- Lid for the terminal box of a servo motor. Fitters open it on site, often in poor light, so it should go on any way round.
- Datum: the box's rim, 76 mm square with 4 mm corners and walls 4.5 mm thick.
- Four M4 threads in the rim, on a 65 mm square, in posts of 3.8 mm radius.
- Between lid and rim lies a gasket 72.6 mm square and 1.5 mm thick, to be squeezed to 1.2 mm and no further. It should be hidden from splashes.
- Pan-head screws, 3.1 mm high, on 0.5 mm serrated washers that bond the lid to earth.
- Wires inside stay at least 4 mm below the rim.
- Room: 20 mm above the rim.
- IP54, knocks from tools; 3,000 a year.

Nothing on this part needs a machined fit, so it leaves the die finished: A380, with cored 4.5 mm screw holes, then tumbled and painted.

A skirt 1.1 mm thick runs round the edge and stands 1.2 mm high. It lands on the rim, sets the gasket's squeeze at 20 % and covers it from outside, so the screws can't crush the rubber.

Four lips, each 24 mm long, reach 2.7 mm into the box with about 0.2 mm of side play at the rim. They centre the lid before any screw is in. Lips, screws and recesses repeat every quarter turn, so every way round is right.

The lid is 7.5 mm high, but hollowed to a 2.5 mm top. At the corners the seats lie 3 mm down. This shelters most of each head: washer and head together stand 0.6 mm above the top.

CAD program (CadQuery, mm):

```python
"""Lid. Its skirt lands on the rim of the box, hides the gasket and sets its squeeze."""

from math import degrees, radians, tan
import cadquery as cq

DRAFT, CORE_DRAFT, CAST_R = 1.5, 3, 0.6
CLEARANCE = {3: 3.4, 4: 4.5}
BOX_W = 76
BOX_CORNER_R = 4
BOX_DRAFT = 2
BOX_WALL = 4.5
GASKET_GAP = 1.2
LID_H = 7.5
LID_EDGE_R = 2
LID_SCREW_PITCH = 65
LID_SEAT = 4.5
LID_RECESS_R = 5.5
LID_WALL, SKIRT_T, LIP_H, LIP_T, LIP_L = 2.5, 1.1, 2.7, 2, 24


def outline(points):
    """A closed outline; a third number rounds that corner."""
    wire = cq.Wire.makePolygon([cq.Vector(p[0], p[1], 0) for p in points], close=True)
    for p in points:
        if len(p) > 2:
            at = cq.Vector(p[0], p[1], 0)
            vertex = min(wire.Vertices(), key=lambda v: (v.Center() - at).Length)
            wire = wire.fillet2D(p[2], [vertex])
    return wire


def lean(depth, angle):
    return depth * tan(radians(angle))


def drafted(plan, start, end, angle=DRAFT):
    """A prism that has that plan at z = start, and narrows toward z = end."""
    prism = cq.Workplane("XY").add(plan).toPending().extrude(abs(end - start), taper=angle)
    if end < start:
        prism = prism.mirror("XY")
    return prism.translate((0, 0, start))


def inside_corners(casting):
    """The sharp inside edges of a casting."""
    corners = []
    for edge in casting.Edges():
        faces = edge.ancestors(casting, "Face").Faces()
        middle = edge.positionAt(0.5)
        a, b = faces[0].normalAt(middle), faces[-1].normalAt(middle)
        if degrees(a.getAngle(b)) > 15 and casting.isInside(middle + (a - b).normalized() * 0.05):
            corners.append(edge)
    return corners


def square(half, r):
    return [(half, half, r), (-half, half, r), (-half, -half, r), (half, -half, r)]


def room_plan(inset, post):
    """The inside of box, gasket or lid, round the four corner screws."""
    w, p = BOX_W / 2 - BOX_WALL - inset, LID_SCREW_PITCH / 2 - post
    half = [(w, p, 1.5), (p, p, post - inset - 1), (p, w, 1.5), (-p, w, 1.5), (-p, p, post - inset - 1), (-w, p, 1.5)]
    return half + [(x, -y, r) for x, y, r in half[::-1]]


corner = LID_SCREW_PITCH / 2 - LID_RECESS_R - 0.3
lid = drafted(outline(square(BOX_W / 2, BOX_CORNER_R)), 0, LID_H, BOX_DRAFT)
lid = lid.faces(">Z").edges().fillet(LID_EDGE_R)
lid = lid.cut(drafted(outline(square(BOX_W / 2 - SKIRT_T, BOX_CORNER_R - SKIRT_T)), 0, GASKET_GAP, 5))

room = cq.Solid.makeLoft(
    [
        outline(room_plan(LIP_T + 0.8 + lean(z, 5), LID_RECESS_R + LID_WALL + lean(z, 5))).moved(cq.Location((0, 0, z)))
        for z in (0, LID_H - LID_WALL)
    ],
    True,
)
lid = lid.cut(cq.Workplane(obj=room))

recess = drafted(
    outline([(corner, corner, LID_RECESS_R), (BOX_W, corner), (BOX_W, BOX_W), (corner, BOX_W)]),
    LID_H + 1, LID_SEAT, 5,
)
for angle in (0, 90, 180, 270):
    lid = lid.cut(recess.rotate((0, 0, 0), (0, 0, 1), angle))

near, far = BOX_W / 2 - BOX_WALL - LIP_T, BOX_W / 2 - BOX_WALL - 0.1
lip = drafted(
    outline([(near, -LIP_L / 2, 0.5), (far, -LIP_L / 2, 0.5), (far, LIP_L / 2, 0.5), (near, LIP_L / 2, 0.5)]),
    GASKET_GAP, -LIP_H, 4,
)
for angle in (0, 90, 180, 270):
    lid = lid.union(lip.rotate((0, 0, 0), (0, 0, 1), angle))

lid = lid.newObject(inside_corners(lid.val())).fillet(CAST_R)

screw_holes = (
    cq.Workplane("XY")
    .rarray(LID_SCREW_PITCH, LID_SCREW_PITCH, 2, 2)
    .circle(CLEARANCE[4] / 2 + lean(LID_SEAT, CORE_DRAFT))
    .extrude(LID_SEAT, taper=CORE_DRAFT)
)
lid = lid.cut(screw_holes)

result = lid
```
